One piece forms floor, front and back of a pipe robot's drip-proof electronics box; two sides and a cover, with 3 kg of payload, close it. Origin: robot centre, chassis top. Room: x ±130, y −60 to 230; the cover's seal lies at z 197.7. Floor (x,y): M5 chassis threads (±53,−35), (±53,35), (±53,190), (±112,95), (±112,205); M4 mounts, on studs pressed into the floor, (±96,−11), (±96,171); 22 mm socket (0,205). Front (x,z): M25 glands (±20,45), (±60,45); M32 glands (±88,166); M4 clip (−86,124). Back (x,z): 22 mm parts (−70,60), (±70,155); 16 mm parts (−25,60), (30,60), (65,60), (0,170). Cover screws, M4: x ±38, ±114 at y −49.5, 219.5. Side screws, M4 (y,z): −49.5 and 219.5 at 40, 110, 180; 15, 85, 155 at 11. Ten yearly.

Floor, front and back carry all the glands, switches and mounts, so making them from one sheet lets the box be wired with both sides open. It also leaves no seam along the floor's front and rear edges.

The blank is 1.52 mm 5052 aluminium, laser cut, bent and powder coated. Lips 18 mm wide run along the side edges and along the top of front and back. They give the sides and the cover a flat seat, and room for pressed-in M4 nuts in 5.4 mm holes. The tray is 257 mm wide, so that side sheets of the same gauge come flush at 260.

Where bends meet, the sheet would tear, so each corner has a 4.1 mm relief. These openings must be filled with sealant. Holes for glands and panel parts are 0.3 mm over their threads.

CAD program (FreeCAD, mm):

```python
"""Box tray. Floor, front and back of the box, with lips for the sides and the cover."""

import FreeCAD as App
import Part
from FreeCAD import Vector

MEDIUM = 2.28
LIGHT, LIGHT_R = 1.52, 1.6
CLEAR = {2: 2.4, 2.5: 2.9, 3: 3.4, 4: 4.5, 5: 5.5, 6: 6.6, 8: 9}  # clearance holes
CLINCH = {3: (4.2, 6.3, 1.5), 4: (5.4, 7.9, 2), 5: (6.4, 8.7, 2)}  # shank, body, height
HALF = 130  # half the chassis' width
UNDERSIDE = 84
CHASSIS_H = 110
TOP_Z = UNDERSIDE + CHASSIS_H
ROOF_Z = TOP_Z + MEDIUM
OUTER_X = 112
INNER_X = 53
OUTER_YS = (-205, -95, 95, 205)
INNER_YS = (-190, -35, 35, 190)
BOX_FRONT, BOX_BACK, BOX_H = -60, 230, 202
BOX_Y = (BOX_FRONT + BOX_BACK) / 2
GASKET = 2
BOX_LIP = 18
SEAM = 10.5
TRAY_HALF = HALF - LIGHT
TRAY_H = BOX_H - MEDIUM - GASKET
TRAY_NOTCH = LIGHT + LIGHT_R + 1  # bend relief at its corners, filled with sealant
MOTOR_GLANDS = [(x, ROOF_Z + 45) for x in (-60, -20, 20, 60)]
CAMERA_GLANDS = [(x, ROOF_Z + 166) for x in (-88, 88)]
LEAD_CLIP = (-86, ROOF_Z + 124)
BOX_ENDS = (BOX_FRONT + SEAM, BOX_BACK - SEAM)
SIDE_SCREWS = [(y, z) for y in BOX_ENDS for z in (40, 110, 180)] + [(BOX_Y + y, 11) for y in (-70, 0, 70)]
END_NUTS = [(x, y) for y in BOX_ENDS for x in (-114, -38, 38, 114)]  # the cover's screws, 76 apart at most
RISER_Y, RISER_HOLE = 205, 22  # the battery's socket in the box's floor
PANEL = {"Main switch": (-70, 60, 22), "Fuse holder": (-25, 60, 16), "Charge fuse": (30, 60, 16), "Charge socket": (65, 60, 16),
         "Stop button": (70, 155, 22), "Tether socket": (-70, 155, 22), "Antenna": (0, 170, 16)}  # x, height, hole
SHELF_Y = 80
MOUNTS = [(x, y) for x in (-96, 96) for y in (-91, 91)]


def folded(outer, t, r):
    """Section of a sheet that follows the outer corners, turning inwards by a right angle at each."""
    points = [Vector(*p) for p in outer]
    sides, starts, ends = [], [], []
    for radius in (r + t, r):
        shift = r + t - radius
        last = points[0] + (points[2] - points[1]).normalize() * shift
        starts.append(last)
        edges = []
        for before, corner, after in zip(points, points[1:], points[2:]):
            a = (before - corner).normalize()
            b = (after - corner).normalize()
            centre = corner + (a + b) * (r + t)
            bend = [centre - b * radius, centre - (a + b).normalize() * radius, centre - a * radius]
            edges.append(Part.LineSegment(last, bend[0]).toShape())
            edges.append(Part.Arc(*bend).toShape())
            last = bend[2]
        ends.append(points[-1] + a * shift)
        edges.append(Part.LineSegment(last, ends[-1]).toShape())
        sides.append(edges)
    start = Part.LineSegment(*reversed(starts)).toShape()
    end = Part.LineSegment(*ends).toShape()
    return Part.Face(Part.Wire([*sides[0], end, *reversed(sides[1]), start]))


def mirrored(points):
    return [(side * x, y) for side in (1, -1) for x, y in points]


def holes(points, d, depth):
    """Cylinders from the points along the vector depth."""
    return [Part.makeCylinder(d / 2, depth.Length, Vector(*p), depth) for p in points]


TOP_HOLES = mirrored([(OUTER_X, y) for y in OUTER_YS] + [(INNER_X, y) for y in INNER_YS])
BOX_HOLES = [(x, y) for x, y in TOP_HOLES if y > BOX_FRONT]

inset = TRAY_NOTCH
x = inset - TRAY_HALF
tray = folded([(x, BOX_FRONT + BOX_LIP, TRAY_H), (x, BOX_FRONT, TRAY_H), (x, BOX_FRONT, 0),
               (x, BOX_BACK, 0), (x, BOX_BACK, TRAY_H), (x, BOX_BACK - BOX_LIP, TRAY_H)],
              LIGHT, LIGHT_R).extrude(Vector(2 * (TRAY_HALF - inset), 0, 0))

flanges = []
for y, way in ((BOX_FRONT, 1), (BOX_BACK, -1)):
    x, lip = way * TRAY_HALF, y + way * BOX_LIP
    section = folded([(-x, lip, inset), (-x, y, inset), (x, y, inset), (x, lip, inset)], LIGHT, LIGHT_R)
    flanges.append(section.extrude(Vector(0, 0, TRAY_H - 2 * inset)))
y = BOX_BACK - BOX_LIP - 1
section = folded([(-TRAY_HALF, y, BOX_LIP), (-TRAY_HALF, y, 0), (TRAY_HALF, y, 0), (TRAY_HALF, y, BOX_LIP)], LIGHT, LIGHT_R)
flanges.append(section.extrude(Vector(0, -(BOX_BACK - BOX_FRONT - 2 * BOX_LIP - 2), 0)))
tray = tray.multiFuse(flanges).removeSplitter()

cuts = []
for glands, d in ((MOTOR_GLANDS, 25), (CAMERA_GLANDS, 32)):
    cuts += holes([(x, BOX_FRONT, z - ROOF_Z) for x, z in glands], d + 0.3, Vector(0, LIGHT, 0))
cuts += holes([(LEAD_CLIP[0], BOX_FRONT, LEAD_CLIP[1] - ROOF_Z)], CLINCH[4][0], Vector(0, LIGHT, 0))
for x, z, d in PANEL.values():
    cuts += holes([(x, BOX_BACK, z)], d + 0.3, Vector(0, -LIGHT, 0))
for side in (-1, 1):
    cuts += holes([(side * TRAY_HALF, y, z) for y, z in SIDE_SCREWS], CLINCH[4][0], Vector(-side * LIGHT, 0, 0))
cuts += holes([(x, y, TRAY_H) for x, y in END_NUTS], CLINCH[4][0], Vector(0, 0, -LIGHT))
cuts += holes([(x, y, 0) for x, y in BOX_HOLES], CLEAR[5], Vector(0, 0, LIGHT))
cuts += holes([(x, SHELF_Y + y, 0) for x, y in MOUNTS], 4, Vector(0, 0, LIGHT))
cuts += holes([(0, RISER_Y, 0)], RISER_HOLE + 0.3, Vector(0, 0, LIGHT))

result = tray.cut(cuts)
Part.show(result)
```
